This part closes the front of a stepper motor, holds its front bearing and bolts the motor to a gearbox. From the mounting face, the gearbox offers a 38.1 mm pilot bore 1.8 mm deep and four M4 threads on a 47.14 mm square, with the screws put in from the motor's side. The 22 × 7 mm bearing lies from 2 to 9 mm, and its outer ring must slide. The stator begins at 11 mm: 56.6 mm square with hollow corners and a 35.2 mm bore, in which the rotor has a 0.1 mm gap. Windings stand 5.6 mm out of it, within an octagon 24.9 mm from the axis to each flat. Four M3 tie screws, at 16 and 24 mm from the centre lines, end 0.9 mm behind the mounting face. An 8 mm shaft passes through. Motor torque is 1.23 N·m; 10,000 a year.

With a 0.1 mm air gap, the bearing has to be centred on the stator's bore itself. The cap therefore has a 35.17 mm spigot, 1 mm high, turned in one holding with the 22.01 mm bearing seat and within 0.02 mm of it.

The rest is a housing with a deep hollow, which is die-cast in A380 at this volume. The faces that matter carry 0.4 mm of stock and are turned; the others keep their draft.

- **Flange:** 57 mm square and 5 mm thick, with 5 mm holes for the M4 screws. The body behind it has hollow corners for their heads.
- **Winding room:** an octagon 25.4 mm to each flat and 7.5 mm deep, which leaves walls of about 2.8 mm.
- **Pilot:** 38.07 mm across and 1.6 mm high, so it can't bottom in the gearbox.
- **Tie screws:** M3 threads 8 mm long end in notches 3 mm deep, which take the screws' tips.
- **Shaft hole:** 9 mm.

The part in build123d (millimetres):

```python
"""Front cap."""

from math import cos, pi, radians, sin, tan
from build123d import *

frame = 57
bolt_square, bolt_d = 47.14, 5
pilot_d = 38.1
lead_in, edge_break = 0.5, 0.3
slip = 0.03
wall_draft, core_draft = 1, 2
body = 56.6
front_cap_l = 11
stack_l = 33
motor_flange_t, motor_flange_r = 5, 3
motor_pilot_h = 1.6
flat_half, ledge_at, recess_at, recess_r = 18.9, 26.4, 19.8, 3.5
tie_at = (16, 24)
tie_d = 3
notch_w, notch_h, notch_from = 6, 3, 22
cast_stock, cast_r = 0.4, 0.7  # stock on the faces that are turned, inside corners
cavity_flat = 25.4
cavity_r = 4
front_cavity_h = 7.5
cap_spigot_h, cap_spigot_wall, cap_boss_wall = 1, 2, 2.2
cap_shaft_hole, cap_relief_d, cap_relief_h = 9, 16, 0.5
poles = 8
rotor_d = 35
air_gap = 0.1
core_l = 13
magnet_t = 3
motor_bearing_d = 22
motor_bearing_w = 7
bearing_play = 0.01
spacer_l = 4
swing_d = 1.42 * frame
pole_angles = [360 * k / poles for k in range(poles)]
quarters = (0, 90, 180, 270)
stator_bore = rotor_d + 2 * air_gap
core_inset = (stack_l - 2 * core_l - magnet_t) / 2
seat_mouth = spacer_l - core_inset  # depth of a motor bearing below its cap's rim
front_seat = front_cap_l - seat_mouth - motor_bearing_w


def polar(r, angle):
    return r * cos(radians(angle)), r * sin(radians(angle))


def turned(point, angle):
    c, s = polar(1, angle)
    return point[0] * c - point[1] * s, point[0] * s + point[1] * c


bolt_points = [turned((bolt_square / 2, bolt_square / 2), a) for a in quarters]
tie_points = [turned(tie_at, a) for a in quarters]


def chamfered(corners):
    """Corners (diameter, z) or (diameter, z, chamfer) of a closed half section, with the chamfers cut in."""
    out = []
    for before, corner, after in zip(corners[-1:] + corners[:-1], corners, corners[1:] + corners[:1]):
        here = Vector(corner[0] / 2, corner[1])
        if len(corner) == 2:
            out.append(corner)
            continue
        for other in (before, after):
            p = here + (Vector(other[0] / 2, other[1]) - here).normalized() * corner[2]
            out.append((2 * p.X, p.Y))
    return out


def half_section(*corners):
    with BuildSketch(Plane.XZ) as section:
        Polygon(*[(d / 2, z) for d, z in chamfered(list(corners))], align=None)
    return section.sketch


def rounded(corners, plane=Plane.XY):
    """A polygon of corners (x, y) or (x, y, radius)."""
    with BuildSketch(plane) as outline:
        Polygon(*[c[:2] for c in corners], align=None)
        for r in sorted({c[2] for c in corners if len(c) == 3}):
            wanted = [Vector(c[:2]) for c in corners if c[2:] == (r,)]
            fillet([v for v in outline.vertices() if any((Vector(v) - w).length < 1e-5 for w in wanted)], r)
    return outline.sketch


def drafted(outline, height, angle):
    """A sketch parallel to XY, extruded up or down and narrowed on the way by the draft angle."""
    with BuildPart() as prism:
        extrude(outline, abs(height), dir=(0, 0, height))
        base = Plane((0, 0, outline.vertices()[0].Z), z_dir=(0, 0, height))
        draft([f for f in prism.faces() if abs(f.normal_at().Z) < 0.5], base, angle)
    return prism.part


def body_corners():
    """The motor's section: four flats between stepped, hollow corners that clear the mounting screws."""
    eighth = [(body / 2, flat_half, 1.2), (ledge_at, flat_half, 0.3), (ledge_at, recess_at, 0.5)]
    quarter = eighth + [(recess_at, recess_at, recess_r)] + [(y, x, r) for x, y, r in eighth[::-1]]
    return [(*turned(c, a), c[2]) for a in quarters for c in quarter]


def octagon(flat, r, plane=Plane.XY):
    return rounded([(*polar(flat / cos(pi / poles), a + 180 / poles), r) for a in pole_angles], plane)


def hollow_out(rim, way, depth, seat_floor, end):
    """What the die forms inside an end cap whose rim lies at z = rim and whose floor lies toward way: room for the windings, spigot ring, bearing boss and cored seat."""
    lean = 2 * tan(radians(core_draft))
    top, floor, mouth, cast_floor = rim - way * cap_spigot_h, rim + way * depth, rim + way * seat_mouth, seat_floor - way * cast_stock
    ring_out, ring_in, ring_h = stator_bore + 2 * cast_stock, stator_bore - 2 * cap_spigot_wall, depth + cap_spigot_h
    boss_out, cored, relief = motor_bearing_d + 2 * cap_boss_wall, motor_bearing_d - 2 * cast_stock, seat_floor + way * cap_relief_h
    with BuildPart() as room:
        add(drafted(octagon(cavity_flat, cavity_r, Plane.XY.offset(rim - way * cast_stock)), way * (depth + cast_stock), core_draft))
        revolve(half_section((ring_out, top), (ring_out + lean * ring_h, floor), (ring_in - lean * ring_h, floor), (ring_in, top)), Axis.Z, mode=Mode.SUBTRACT)
        revolve(half_section((0, mouth), (boss_out, mouth), (boss_out + lean * abs(floor - mouth), floor), (0, floor)), Axis.Z, mode=Mode.SUBTRACT)
        fillet(room.edges().filter_by_position(Axis.Z, floor - 0.01, floor + 0.01), cast_r)
        revolve(half_section((0, mouth), (cored, mouth), (cored - lean * abs(cast_floor - mouth), cast_floor, cast_stock), (cap_relief_d + 1, cast_floor), (cap_relief_d, relief),
                             (cap_shaft_hole + lean * abs(end - relief), relief), (cap_shaft_hole, end), (0, end)), Axis.Z)
    with BuildPart() as crown:
        revolve(half_section((ring_out, top), (ring_out + lean * (cap_spigot_h - cast_stock), rim - way * cast_stock), (ring_in - lean * (cap_spigot_h - cast_stock), rim - way * cast_stock), (ring_in, top)), Axis.Z)
    return room.part, crown.part


def rim_cut(rim, way):
    """The turned spigot, which enters the stator's bore, and the rim face."""
    spigot, top = stator_bore - slip, rim - way * cap_spigot_h
    return [(spigot - 2 * edge_break, top), (spigot, top + way * edge_break), (spigot, rim), (swing_d, rim), (swing_d, top)]


def seat_cut(mouth, floor):
    """The outer ring slides in its seat, so that a wave washer behind the motor's rear bearing can preload both bearings."""
    way, seat_d = 1 if floor > mouth else -1, motor_bearing_d + bearing_play
    return [(seat_d + 2 * lead_in, mouth), (seat_d, mouth + way * lead_in), (seat_d, floor), (cap_relief_d, floor), (cap_relief_d, mouth)]


pilot_cut = [(pilot_d - slip - 2 * edge_break, -motor_pilot_h), (pilot_d - slip, edge_break - motor_pilot_h), (pilot_d - slip, 0), (swing_d, 0), (swing_d, -motor_pilot_h)]


def front_cap_casting():
    room, crown = hollow_out(front_cap_l, -1, front_cavity_h, front_seat, -motor_pilot_h)
    cast_pilot = pilot_d + 2 * cast_stock
    with BuildSketch(Plane.XY.offset(notch_h)) as flange:
        RectangleRounded(frame, frame, motor_flange_r)
    with BuildPart() as cap:
        add(drafted(flange.sketch, -notch_h - cast_stock, wall_draft))
        add(drafted(flange.sketch, motor_flange_t - notch_h, wall_draft))
        add(drafted(rounded(body_corners(), Plane.XY.offset(motor_flange_t)), front_cap_l + cast_stock - motor_flange_t, wall_draft))
        revolve(half_section((0, -motor_pilot_h), (cast_pilot, -motor_pilot_h), (cast_pilot + 0.2, 0), (0, 0)), Axis.Z)
        add(room, mode=Mode.SUBTRACT)
        add(crown)
        # Notches take the tips of the tie screws
        with BuildSketch(Plane.XY.offset(-cast_stock)):
            with PolarLocations(0, 4), Locations((tie_at[0], notch_from + notch_w)):
                SlotCenterToCenter(notch_w, notch_w, rotation=90)
        extrude(amount=notch_h + cast_stock, taper=core_draft, mode=Mode.SUBTRACT)
    return cap.part


with BuildPart() as cap:
    add(front_cap_casting())
    for cut in (pilot_cut, rim_cut(front_cap_l, -1), seat_cut(front_cap_l - seat_mouth, front_seat)):
        revolve(half_section(*cut), Axis.Z, mode=Mode.SUBTRACT)
    with Locations(bolt_points):
        Hole(bolt_d / 2)
    with Locations(tie_points):
        Hole(tie_d / 2)

result = cap.part
```
